This link of a small indoor robot arm turns on the elbow reducer and carries the drive that rolls the forearm; 1,500 are needed a year, and every gram loads the shoulder. Measured from the elbow axis at mid-width (x forward, y left, z up), the reducer's output faces right at y = 8, with a 48 mm pilot 2 mm long, eight M4 threads on a 34 mm circle and a 3 mm dowel on 40 mm; its fixed body is 58 mm across, and its flange 70 mm from y = 33.5 outward. The roll drive lies along x at z = 20, with a 77 mm flange seated at x = 88, six M3 screws and a 3 mm pin on 69 mm and a 62 mm motor back to x = 42, while the forearm turns from x = 121 on, the link swings between walls at y = ±44, a harness enters from the right round the elbow axis, and peak torques are 73 Nm at the elbow and 39 Nm in roll. The link also takes an M4 earth screw, a clip for the gripper's outer hoses and a 4 mm gauge that zeroes both axes.

Two drives at right angles and a harness between them call for a hollow body with two deep seats. I cast it in A356 in a metal die with a sand core, since the room inside is wider than its openings. The skin parts at mid-width and leans in by 1 to 2° each way.

- **Elbow side:** a 48 H7 seat on a 7 mm web, spot-faced to 6 mm under the screw heads, takes the output. Round the fixed reducer the pocket opens to 60 and then 74 mm, which leaves 1 and 2 mm to turn in.
- **Roll side:** a 77 H7 bore, 32 mm deep, ends on a 7 mm ring with the M3 threads. The end is round and 86 mm across, so about 4 mm of wall remains at its mouth.
- **Width:** 86 mm, 1 mm clear of each wall.
- **Harness:** it enters through a 66 mm opening on the right and is tied to a cast bar. A hatch at the back lets fingers in. The core of its window starts 37 mm from the centre of the rounded back (x = 7, z = 6), so it clears the 4 mm wall round the reducer by 1.8 mm and still opens the window. From 30 mm it would cut a slot of about 2 x 11 mm through that wall at y = 10 to 12, where a wire could reach the turning gap.

General walls are 6 mm. The seats are cast 1.5 mm full and machined.

CAD program (CadQuery, mm):

```python
"""Elbow housing."""

import math
import cadquery as cq

ELBOW_OFFSET = 20
STOCK = 1.5  # on cast faces that are machined
DRAFT = 2
LEAD = 0.5  # lead-in chamfer
PITCH = {3: 0.5, 4: 0.7}
CLEAR = {4: 4.5}
DIMPLE = (3, 1)  # the small round marks on links and covers: across, deep
WELL = dict(boss=9.6)  # where a cover's M3 screw is sunk
SMALL_DOWEL = (3, 8)  # ISO 2338: across, long
GEAR_A3 = dict(flange=70, thick=12.5, body=58, output=48, length=38, threads=(8, 34, 4), pin=SMALL_DOWEL, pin_circle=40)
GEAR_A4 = dict(length=25)
FOOT_A4 = dict(flange=77, holes=(6, 69, 3), pin=SMALL_DOWEL)
MOTOR_A4 = dict(housing=62, flange=10)
INPUT_A3 = dict(seat=46)
ZERO = dict(A3=96)
GAUGE_SEAT = (4, 6)  # H7: across, deep
A4_PIN = dict(gauge=115.5, angle=180)  # gauge and angle place the radial hole
ARM = dict(zero=(38, 48, 57))
ELBOW_SEAM = 120
ELBOW_RUNGS = tuple((x, top, x, low, half, n) for x, top, low, half, n in ((ELBOW_SEAM + STOCK, 63, -23, 43, 2), (100, 63, -25, 43, 2.1), (70, 62, -31, 42, 2.4), (42, 60, -41, 42, 2.8), (20, 58, -46, 42, 3), (7, 58, -46, 42, 3)))
ELBOW = dict(half=43, hub=83, wall=6, web=6, ring=7, opening=66, bar=(27, -19), dimple=(6, 6.5, 58), clip=(112, 64), boss=(87, 30, 43), earth=(-10, -4, -25))
ELBOW_COVER = dict(wall=2, gap=0.5, angle=-48, long=62, wide=48, shift=-4, screws=((-22, -6, 40.5), (-22, 14, 40.5), (24, -15, 38.5), (24, 15, 39.5)), window=(26, 32))
CLIP = dict(foot=12, stud=4)


def left(x, y, z):
    """A place whose z axis points to the robot's left; right and fore likewise."""
    return cq.Location(cq.Plane((x, y, z), (1, 0, 0), (0, 1, 0)))


def right(x, y, z):
    return cq.Location(cq.Plane((x, y, z), (1, 0, 0), (0, -1, 0)))


def fore(x, y, z):
    return cq.Location(cq.Plane((x, y, z), (0, 1, 0), (1, 0, 0)))


def pos(x, y, z=0):
    return cq.Location((x, y, z))


def spin(angle):
    return cq.Location((0, 0, 0), (0, 0, 1), angle)


def polar(radius, angle):
    return radius * math.cos(math.radians(angle)), radius * math.sin(math.radians(angle))


def circle_of(at, count, circle, start=None):
    """Places evenly spread on a bolt circle, half a step off the x axis unless start is given."""
    start = 180 / count if start is None else start
    return [at * pos(*polar(circle / 2, start + k * 360 / count)) for k in range(count)]


def turned(profile, at):
    """A profile of (diameter, z) revolved about z."""
    body = cq.Workplane("XZ").polyline([(d / 2, z) for d, z in profile]).close().revolve(360, (0, 0, 0), (0, 1, 0))
    return body.val().moved(at)


def rod(at, d, low, high, taper=0):
    """A round bar along a place's z axis, which narrows upward by taper degrees."""
    return turned([(0, low), (d, low), (d - 2 * (high - low) * math.tan(math.radians(taper)), high), (0, high)], at)


def slab(at, long, wide, low, high, radius, taper=0):
    """A rounded rectangle about a place, extruded along its z axis."""
    outline = cq.Sketch().rect(long, wide).vertices().fillet(radius)
    body = cq.Workplane("XY").placeSketch(outline).extrude(high - low, taper=taper)
    return body.val().moved(at * pos(0, 0, low))


def running(steps):
    """The running total of some steps, from 0."""
    run = [0]
    for step in steps:
        run.append(run[-1] + step)
    return run


def span(run, s):
    """The index of the step in which s lies."""
    return sum(r <= s for r in run) - 1


def quarters(rung):
    """A rung's section as four curves; both halves lean in from the parting at y = 0 by the draft."""
    ax, az, bx, bz, half, n = rung
    middle, reach = cq.Vector(ax + bx, 0, az + bz) * 0.5, cq.Vector(ax - bx, 0, az - bz) * 0.5
    lean = half * math.tan(math.radians(DRAFT)) / reach.Length
    fine = [(abs(math.cos(t)) ** (2 / n) * (1 - lean * math.sin(t) ** (2 / n)), math.sin(t) ** (2 / n)) for t in (k * math.pi / 400 for k in range(200))] + [(0, 1)]
    run = running(math.dist(p, q) for p, q in zip(fine, fine[1:]))
    unit = []
    for k in range(6):
        s = run[-1] * k / 6
        i = span(run, s)
        unit.append([p + (q - p) * (s - run[i]) / (run[i + 1] - run[i]) for p, q in zip(fine[i], fine[i + 1])])
    unit.append(fine[-1])
    across = cq.Vector(0, half, 0)
    curves = []
    for u, v in ((reach, across), (reach, across * -1), (reach * -1, across * -1), (reach * -1, across)):
        ways = [(v - u * lean) * (run[-1] / 6), u * (-run[-1] / 6)]
        curves.append(cq.Edge.makeSpline([middle + u * p + v * q for p, q in unit], tangents=ways, parameters=list(range(7)), scale=False))
    return curves


def evened(rungs, count=13):
    """Rungs at even steps, on curves that pass through the given ones and never overshoot them."""
    steps = [(math.dist(a[:2], b[:2]) + math.dist(a[2:4], b[2:4])) / 2 for a, b in zip(rungs, rungs[1:])]
    rates = [[(v - u) / h for u, v in zip(a, b)] for a, b, h in zip(rungs, rungs[1:], steps)]
    slopes = [rates[0], *([2 * p * q / (p + q) if p * q > 0 else 0 for p, q in zip(a, b)] for a, b in zip(rates, rates[1:])), rates[-1]]
    run, out = running(steps), []
    for i in range(count - 1):
        s = i * run[-1] / (count - 1)
        k = span(run, s)
        t, h = (s - run[k]) / steps[k], steps[k]
        out.append([(1 + 2 * t) * (1 - t) ** 2 * a + t * (1 - t) ** 2 * h * p + t * t * (3 - 2 * t) * b + t * t * (t - 1) * h * q for a, b, p, q in zip(rungs[k], rungs[k + 1], slopes[k], slopes[k + 1])])
    return out + [list(rungs[-1])]


def limb(rungs, wall=0):
    """A smooth body through the rungs, or the room that lies wall inside it. The last rung is turned half round to close the end."""
    rows, inner = evened(rungs), []
    for k, row in enumerate(rows):
        before, after = rows[max(k - 1, 0)], rows[min(k + 1, len(rows) - 1)]
        along = cq.Vector(row[0] - row[2], row[1] - row[3], 0).normalized()
        edges = [cq.Vector(after[i] - before[i], after[i + 1] - before[i + 1], 0) for i in (0, 2)]
        a, b = [wall / (1 if row is rows[-1] else along.cross(edge.normalized()).Length) for edge in edges]
        side = wall * math.hypot(1, (after[4] - before[4]) / edges[0].Length)
        inner.append((row[0] - a * along.x, row[1] - a * along.y, row[2] + b * along.x, row[3] + b * along.y, row[4] - side, row[5]))
    trunk = cq.Solid.makeLoft([cq.Wire.assembleEdges(quarters(row)) for row in inner])
    (ax, az, bx, bz, *_), (px, pz, *_) = inner[-1], inner[-2]
    pivot = cq.Vector((ax + bx) / 2, 0, (az + bz) / 2)
    axis = cq.Vector(ax - bx, 0, az - bz).cross(cq.Vector(ax - px, 0, az - pz)).normalized()
    one, other = quarters(inner[-1])[:2]
    half_section = cq.Wire.assembleEdges([one, cq.Edge.makeLine(one.endPoint(), other.endPoint()), other])
    end = cq.Solid.revolve(half_section, [], 180, pivot, pivot + axis)
    dome = cq.Workplane(obj=end).faces("not %PLANE").vals()
    open_trunk = cq.Workplane(obj=trunk).faces("not <X").vals()
    return cq.Solid.makeSolid(cq.Shell.makeShell(open_trunk + dome)).fix()


def drilled(at, d, depth):
    return turned([(0, 0.1), (d, 0.1), (d, -depth), (0, -depth - 0.3 * d)], at)


def tapped(at, size, thread, through=False):
    """A tapped hole; it is drilled three pitches deeper than its thread."""
    pitch = PITCH[size]
    thread += 2 * pitch * through
    d, depth = round(size - pitch, 2), thread + 3 * pitch
    return turned([(0, 0.1), (size, 0.1), (size, -thread), (d, -thread), (d, -depth), (0, -depth - 0.3 * d)], at)


def seat(at, steps):
    """The metal that a seat takes away; steps: (diameter, depth, "H7" or "")."""
    profile, top = [(0, 3)], 0
    for d, depth, fit in steps:
        if top == 0:
            profile.append((d + 2 * LEAD if fit else d, 3))
        if fit:
            profile += [(d + 2 * LEAD, -top), (d, -top - LEAD)]
        elif top:
            profile.append((d, -top))
        profile.append((d, -depth))
        top = depth
    return turned(profile + [(0, -top)], at)


def cored(at, steps, beyond=0):
    """The sand that leaves a seat its stock, with a print before its mouth."""
    profile, top = [(0, 14)], 14
    for d, depth, _ in steps:
        floor = -depth - beyond if beyond and depth == steps[-1][1] else STOCK - depth
        profile += [(d - 2 * STOCK, top), (d - 2 * STOCK, floor)]
        top = floor
    return turned(profile + [(0, top)], at)


PILOT = 2  # how far a reducer's output stands in the next link
A4_DRIVE_X = ELBOW_SEAM + 1 + PILOT - GEAR_A4["length"] - MOTOR_A4["flange"]
A4_DRIVE = fore(A4_DRIVE_X, 0, ELBOW_OFFSET)
A4_CLOCK = spin(240)

A3_OUTPUT_Y = INPUT_A3["seat"] - GEAR_A3["length"]
A3_POCKET = (
    left(0, ELBOW["half"], 0),
    (
        (GEAR_A3["flange"] + 4, ELBOW["half"] - INPUT_A3["seat"] + GEAR_A3["thick"] + 1, ""),
        (GEAR_A3["body"] + 2, ELBOW["half"] - A3_OUTPUT_Y - PILOT, ""),
        (GEAR_A3["output"], ELBOW["half"] - A3_OUTPUT_Y, "H7"),
    ),
)
A4_DEPTH = ELBOW_SEAM - A4_DRIVE_X
A4_FACE = fore(ELBOW_SEAM, 0, ELBOW_OFFSET)
A4_SEAT = (A4_FACE, ((FOOT_A4["flange"], A4_DEPTH, "H7"), (MOTOR_A4["housing"] + 1, A4_DEPTH + ELBOW["ring"] + 1, "")))
HATCH = pos(ELBOW_RUNGS[-1][0], 0, (ELBOW_RUNGS[-1][1] + ELBOW_RUNGS[-1][3]) / 2) * cq.Location((0, 0, 0), (0, 1, 0), ELBOW_COVER["angle"]) * pos(0, ELBOW_COVER["shift"])
HATCH_WELLS = [HATCH * pos(*spot) for spot in ELBOW_COVER["screws"]]
CLIP_ELBOW = pos(ELBOW["clip"][0], 0, ELBOW["clip"][1])
A3_GAUGE = left(0, ELBOW["half"], 0) * spin(-ARM["zero"][0] - ZERO["A3"]) * pos(ARM["zero"][1], 0)
ELBOW_EARTH = right(*ELBOW["earth"])
ELBOW_BOSS = left(ELBOW["boss"][0], ELBOW["boss"][2], ELBOW["boss"][1])
A4_GAUGE = fore(A4_PIN["gauge"], 0, ELBOW_OFFSET) * spin(A4_PIN["angle"]) * fore(ELBOW["half"] + 0.5, 0, 0)


def elbow_skin():
    half, hub = ELBOW["half"], ELBOW["hub"]
    return (
        cq.Workplane(obj=limb(ELBOW_RUNGS))
        .union(turned([(0, -half), (hub - 2, -half), (hub, 0), (hub - 2, half), (0, half)], left(0, 0, 0)))
        .union(rod(CLIP_ELBOW, CLIP["foot"] + 1.5, -4, 0, 10))
        .union(rod(ELBOW_BOSS, 11, -10, 0, 6))
        .union(slab(A3_GAUGE * pos(-5, 0), 21, 11, -26, 0, 4, DRAFT))
    )


def elbow_core():
    axis, gap, back = left(0, 0, 0), ELBOW_COVER["gap"], A3_OUTPUT_Y - ELBOW["web"] - 1
    output, body, hub = GEAR_A3["output"] + 8, GEAR_A3["body"] + 10, ELBOW["hub"] + 4
    core = (
        cq.Workplane(obj=limb(ELBOW_RUNGS, ELBOW["wall"]))
        .cut(rod(A4_DRIVE, 100, -ELBOW["ring"], 40))
        .cut(turned([(0, back), (output, back), (body, back + 6), (body, 22), (hub, 27), (hub, 50), (0, 50)], axis))
        .cut(rod(ELBOW_EARTH, 11, -12, 0, DRAFT))
    )
    for at in HATCH_WELLS:
        core = core.cut(turned([(0, -9), (7, -9), (13, -7), (26, 1), (26, 15), (0, 15)], at))  # flared, as the hoses slide over them
    return (
        core.union(rod(right(0, 0, 0), ELBOW["opening"], 20, 58))
        .cut(slab(right(ELBOW["bar"][0], 0, ELBOW["bar"][1]), 7, 6, -30, ELBOW["half"] - ELBOW["wall"], 2))  # bar for the harness tie
        .union(cored(*A4_SEAT, 3))
        .union(rod(A4_FACE, 100, STOCK, 16))  # print before the A4 face
        .union(cored(*A3_POCKET))
        .union(slab(HATCH, *ELBOW_COVER["window"], 37, 60, 5))  # starts clear of the wall round the reducer
        .union(slab(HATCH, ELBOW_COVER["long"] + 2 * gap, ELBOW_COVER["wide"] + 2 * gap, 20, 68, 6).cut(limb(ELBOW_RUNGS, ELBOW_COVER["wall"] + gap)))
    )


def elbow_seats():
    return [
        seat(*A3_POCKET),
        seat(*A4_SEAT),
        *[seat(at * pos(0, 0, 7), ((WELL["boss"] + 1.4, 7, ""),)) for at in HATCH_WELLS],  # Cover boss seats
    ]


def elbow_holes():
    return [
        # A3 output screws, their spot faces and the dowel
        *[drilled(at, CLEAR[4], ELBOW["web"] + 2) for at in circle_of(left(0, A3_OUTPUT_Y, 0), *GEAR_A3["threads"][:2])],
        *[rod(at, 9, 0, 3) for at in circle_of(right(0, A3_OUTPUT_Y - ELBOW["web"], 0), *GEAR_A3["threads"][:2])],
        drilled(left(GEAR_A3["pin_circle"] / 2, A3_OUTPUT_Y, 0), GEAR_A3["pin"][0], ELBOW["web"] + 2),
        # A3 gauge seat
        drilled(A3_GAUGE, *GAUGE_SEAT),
        # Centre of the side boss
        drilled(ELBOW_BOSS, 4, 2),
        # Earth screw
        tapped(ELBOW_EARTH, 4, 7),
        # A4 gauge guide
        drilled(A4_GAUGE, GAUGE_SEAT[0], ELBOW["half"] + 0.5 - FOOT_A4["flange"] / 2 + 1),
        # Drive screws, and the pin that clocks reducer, motor and link
        *[tapped(at, 3, ELBOW["ring"], True) for at in circle_of(A4_DRIVE, *FOOT_A4["holes"][:2], 0)],
        drilled(A4_DRIVE * A4_CLOCK * pos(*polar(FOOT_A4["holes"][1] / 2, -180 / FOOT_A4["holes"][0])), FOOT_A4["pin"][0] + 0.1, 3),
        # Hose clip
        tapped(CLIP_ELBOW, CLIP["stud"], 8, True),
        # Dimple
        drilled(pos(*ELBOW["dimple"]), *DIMPLE),
        # Cover screws
        *[tapped(at, 3, 5.5) for at in HATCH_WELLS],
    ]


a4_facing = cq.Workplane("XY").box(92, 92, STOCK + 0.2, centered=(True, True, False)).val().moved(A4_FACE)

piece = elbow_skin().cut(elbow_core()).cut(a4_facing).val()
piece = piece.cut(*elbow_seats()).clean()
piece = piece.cut(*elbow_holes()).clean()

result = cq.Workplane(obj=piece)
```
